A jib crane's boom is a box tube, 165.1 mm wide and 215.9 deep inside, with walls of 6.35 and inner corners of R6.35. An upright spindle 125 across passes through its top and bottom walls and brings in a moment of 14.3 kN m; the walls are spot-faced 1 deep round the holes. This piece lies flat against the inside of each of those walls and leads the spindle's push into the upright webs. Seen from the spindle's axis, the tube's open end, through which it must be slid, is 112 behind, and the loaded boom stretches away in front. Two go into each boom, 300 a year.

The spindle pushes the two walls in opposite directions with about 14.3 / 0.212 = 67 kN. A wall alone, 5.35 thick under its spot face, would be pressed with 100 MPa. Ten millimetres more brings that to 35.

I cut the piece from S355 plate, 163.6 wide, so that it slides in with 0.75 a side. It is welded along both webs. Over its 264 length, two 6 mm fillets carry about 30 MPa on average. It runs from the tube's open end to 152 ahead of the axis, 40 longer in front, where the boom carries its bending moment away.

The two long edges that face the wall are bevelled by 6, or they would foul the tube's rounded corners. The 125 bore is finished after welding, in one pass with the walls, so that all of them grip the spindle.

The part in FreeCAD (millimetres):

```python
"""Boom doubler."""

import FreeCAD as App
import Part
from FreeCAD import Vector

IN = 25.4
BOOM_W = 7 * IN
TUBE_WALL, END_T = IN / 4, 6
DOUBLER_T, DOUBLER_PLAY, DOUBLER_BEVEL = 10, 1.5, 6  # inside top and bottom wall, they lead a spindle's forces into the webs
DOUBLER_NOSE = 40  # so much longer ahead of the spindle than behind it
BOOM_TAIL = 118
MAIN_HOLE = 125  # for the spindle, through walls and doublers
BOOM_END = END_T - BOOM_TAIL

length = DOUBLER_NOSE - 2 * BOOM_END
width = BOOM_W - 2 * TUBE_WALL - DOUBLER_PLAY

plate = Part.makeBox(length, width, DOUBLER_T, Vector(BOOM_END, -width / 2, -DOUBLER_T))
long_top_edges = [e for e in plate.Edges
                  if e.CenterOfMass.z > -0.01 and abs(e.CenterOfMass.y) > width / 4]
plate = plate.makeChamfer(DOUBLER_BEVEL, long_top_edges)
hole = Part.makeCylinder(MAIN_HOLE / 2, DOUBLER_T + 2, Vector(0, 0, -DOUBLER_T - 1))

result = plate.cut(hole)
Part.show(result)
```
